Below a drone's motor, a two-part cover keeps rain and fingers off the wiring. This is the half next to the motor.

Datum: rotor axis, z = 0 on the arm's axis; x runs outward along the arm.

- Motor flange, 106 mm across, underside at z = 23. Its air vents reach 46 mm radius and stay open. The motor is already on, so this part comes up from below.
- Other half: meets at z = 0 on an outline of 62 mm nose radius, narrowing to ±38 mm at x = −101. Its 2 mm high lip stands inside, 2.25 mm in from that outline. It is screwed on and pushes this part up.
- Arm clamp and beam: ±23.5 mm wide, up to z = 23.
- Controller table: x = −125 to −58, ±31 mm, z = 18 to 23.
- Lamp in the nose: neck 29.8 mm wide, up to z = 8.9, with a 3 mm groove for the wall at x = 60 to 63.
- 900 a year.

At 900 a year a simple mould pays, so I mould it in glass-filled nylon with a 2 mm wall. The outer walls lean for a straight pull along the rotor axis, and the mould parts at z = 0.

The roof has a 98 mm opening. It clears the vents, yet the 106 mm motor flange overlaps it by 4 mm, except at the rear where the beam passes. The other half pushes the skirt up against that flange, so it needs no screws or bosses.

The rear is open over the full height, with 0.4 to 0.8 mm of play beside the clamp. Roof and rear wall are cut away round the controller table, 0.7 mm clear at its edges and 0.4 mm below it. The skirt can therefore rise past both.

A flat nose extends to x = 63 for the lamp. Its window is open at the parting edge and slightly wider there. The lamp's groove slides onto the wall from below, and the mould forms the window without a slide.

CAD program (CadQuery, mm):

```python
"""Pod skirt."""

import math
import cadquery as cq

POD_BACK = -125
MOUNT_R = 23.5
MOUNT_TOP = 23
TABLE_END, TABLE_HALF, TABLE_T, TABLE_PLAY = -58, 31, 5, 0.7
COVER_T, COVER_BACK, COVER_PLAY = 2, -101, 0.4
COVER_WAIST = (0, 62, 38)
SKIRT_TOP = (MOUNT_TOP, 56, 35)
SKIRT_OPEN_R = 49
SKIRT_LEDGE = MOUNT_TOP - TABLE_T - COVER_PLAY
NOSE_X, NOSE_HALF, NOSE_H = 63, 21, 15
LENS_HALF = 15
LENS_H = 9
CASE_CORNER = 4.5


def belt(z, *wheels):
    """The outline stretched round circles (x, y, radius), listed anticlockwise."""
    pairs = list(zip(wheels, wheels[1:] + wheels[:1]))
    out = [math.degrees(math.atan2(b[1] - a[1], b[0] - a[0]) - math.acos((a[2] - b[2]) / math.dist(a[:2], b[:2]))) for a, b in pairs]

    def rim(wheel, angle):
        x, y, r = wheel
        return (x + r * math.cos(math.radians(angle)), y + r * math.sin(math.radians(angle)))

    path = cq.Workplane("XY", origin=(0, 0, z)).moveTo(*rim(wheels[0], out[-1]))
    for i, (a, b) in enumerate(pairs):
        middle = out[i - 1] + (out[i] - out[i - 1]) % 360 / 2
        path = path.threePointArc(rim(a, middle), rim(a, out[i])).lineTo(*rim(b, out[i]))
    return path.close().val()


def cover_plan(row, z, wall=0):
    """The cover's plan at height z, on the slope from the waist to that row, wall inside it."""
    share = z / row[0]
    r, half = (a + (b - a) * share - wall * math.hypot(1, (b - a) / row[0]) for a, b in zip(COVER_WAIST[1:], row[1:]))
    corner = 5 - wall
    back = COVER_BACK + wall + corner + z * math.tan(math.radians(1.5))
    return belt(z, (0, 0, r), (back, half - corner, corner), (back, corner - half, corner))


def frustum(x0, x1, half, r, height, draft):
    lean = height * math.tan(math.radians(draft))
    base = cq.Sketch().rect(x1 - x0, 2 * half).vertices().fillet(r)
    top = cq.Sketch().rect(x1 - x0 - 2 * lean, 2 * (half - lean)).vertices().fillet(r)
    return (
        cq.Workplane("XY", origin=((x0 + x1) / 2, 0, 0))
        .placeSketch(base, top.moved(cq.Location(cq.Vector(0, 0, height))))
        .loft(ruled=True)
    )


def cover_body(row, wall=0):
    """The skirt as a solid; with wall, the room inside it."""
    shell = cq.Solid.makeLoft([cover_plan(row, z, wall) for z in (0, row[0] - wall)], True)
    nose = frustum(30, NOSE_X - wall, NOSE_HALF - wall, 5 - wall, NOSE_H - wall, 2)
    return cq.Workplane(obj=shell).union(nose)


opening = cq.Workplane("XY", origin=(0, 0, MOUNT_TOP)).circle(SKIRT_OPEN_R).extrude(-(COVER_T + 1))

table = (
    cq.Workplane("XY", origin=((POD_BACK + TABLE_END) / 2, 0, SKIRT_LEDGE))
    .rect(TABLE_END - POD_BACK + 2 * TABLE_PLAY, 2 * (TABLE_HALF + TABLE_PLAY))
    .extrude(MOUNT_TOP - SKIRT_LEDGE)
    .edges("|Z")
    .fillet(CASE_CORNER + TABLE_PLAY)
)

# Where the mount's clamp passes the back of the skirt
notch_half = MOUNT_R + COVER_PLAY
tube_notch = (
    cq.Workplane("YZ", origin=(POD_BACK, 0, 0))
    .polyline([(notch_half + 0.4, 0), (notch_half, MOUNT_TOP), (-notch_half, MOUNT_TOP), (-notch_half - 0.4, 0)])
    .close()
    .extrude(-POD_BACK)
)

lens_window = (
    cq.Workplane("YZ", origin=(NOSE_X - 5, 0, 0))
    .polyline([(-LENS_HALF - 0.3, 0), (LENS_HALF + 0.3, 0), (LENS_HALF, LENS_H), (-LENS_HALF, LENS_H)])
    .close()
    .extrude(6)
    .edges("|X and >Z")
    .fillet(3)
)

result = (
    cover_body(SKIRT_TOP)
    .cut(cover_body(SKIRT_TOP, COVER_T))
    .cut(opening)
    .cut(table)
    .cut(tube_notch)
    .cut(lens_window)
)
```
